A ball launcher has two outer guide beams that stick out forward from a cross beam, the yoke. A single bolt would let each guide swing sideways. We want a piece under each guide's root that stops this. That makes 4,000 a year.

Datum: the bolt through yoke and guide. The guide, 10 mm wide and 4 mm thick, lies under the yoke and runs forward, with a second bolt 8 mm ahead. The yoke has another hole 16 mm outboard of the datum, where a 4 mm spacer makes up the guide's thickness. All bolts are M4, at least 20 mm long, and need 3.2 mm for the nut below. Yoke and guide take 8 mm of that length. Inboard, the next fixed part is 11 mm from the datum bolt. The striker's rubber band, 1.5 mm thick, runs forward between them, 6 to 9 mm below the guide. At the end of a shot its outer face comes to 3.6 mm inboard of the bolt, at a point 4 mm behind it.

Load: 5 N sideways at the guide's tip, 121 mm ahead of the two bolts' midpoint. The rail next to it is cut from a hollow 24 x 8 mm section that we keep in long lengths.

Three bolts in an L, at 16 and 8 mm, tie guide and yoke into one stiff corner. The side load gives 5 N x 121 mm = 0.6 N m. The two bolts in the guide take it as 76 N each.

The rail's section fits: its 8 mm height leaves room for the nuts on 20 mm bolts. For 4,000 short pieces a profile of their own would not pay. So the part is 16 mm of that 6063-T6 extrusion, sawn, milled along both long sides, drilled and anodised.

Four 4.2 mm holes stand on a 16 x 8 mm pattern, 4 mm from the ends. The pattern is symmetrical, so one part fits left and right. The wide hollow lies between the bolts, where tightening does not crush it. At the rail's full width the inboard edge would be 4 mm from the bolt, and would foul the striker's band by 0.4 mm at each shot. So 1 mm comes off each long side, to 22 mm wide: that clears the band by 0.6 mm and leaves 0.9 mm of wall beside the holes. The datum bolt's nut must sit with a flat inboard, as its corners reach 4 mm. A 6 mm hole goes through the centre.

CAD program (build123d, mm):

```python
"""Guide block. The origin is the middle of its front end, at mid-height; the datum bolt takes the rear hole on the inboard side, at y = 12."""

from build123d import *

GRID = 8
HOLE = 4.2  # for M4
M4_CORE = 3.3
RAIL_W, RAIL_T = 24, 8
RAIL_VOID_W, RAIL_VOID_T, RAIL_VOID_R = 6.2, 5, 1
RAIL_POCKET_X, RAIL_POCKET_W, RAIL_POCKET_R, RAIL_SLIT = 4.75, 1.3, 0.4, 1.6
BLOCK_ROWS = 2
BLOCK_BORE = 6
BLOCK_W = 22  # milled from the rail's 24, to clear the striker's band


def rail_section():
    """The hollow 8 x 24 extrusion, with two screw ports that open into narrow pockets."""
    with BuildSketch() as section:
        RectangleRounded(RAIL_W, RAIL_T, 0.5)
        RectangleRounded(RAIL_VOID_W, RAIL_VOID_T, RAIL_VOID_R, mode=Mode.SUBTRACT)
        with GridLocations(2 * GRID, 0, 2, 1):
            Circle(M4_CORE / 2, mode=Mode.SUBTRACT)
        with GridLocations(2 * RAIL_POCKET_X, 0, 2, 1):
            RectangleRounded(RAIL_POCKET_W, RAIL_VOID_T, RAIL_POCKET_R, mode=Mode.SUBTRACT)
        with GridLocations(GRID + RAIL_POCKET_X, 0, 2, 1):
            Rectangle(GRID - RAIL_POCKET_X, RAIL_SLIT, mode=Mode.SUBTRACT)
    return section.sketch


def rail_holes(rows, skip=0):
    return [(x, (k + 0.5) * GRID) for k in range(skip, rows) for x in (-GRID, GRID)]


def hollow_beam(rows, skip=0):
    """A length of the extrusion, from y = 0 to the rear, with two rows of holes."""
    with BuildPart() as part:
        with BuildSketch(Plane.XZ):
            add(rail_section())
        extrude(amount=-rows * GRID)
        with Locations(*rail_holes(rows, skip)):
            Hole(HOLE / 2)
    return part.part


with BuildPart() as part:
    add(hollow_beam(BLOCK_ROWS))
    Box(BLOCK_W, 3 * BLOCK_ROWS * GRID, 2 * RAIL_T, mode=Mode.INTERSECT)  # long sides milled back
    with Locations((0, BLOCK_ROWS * GRID / 2)):
        Hole(BLOCK_BORE / 2)

result = part.part
```
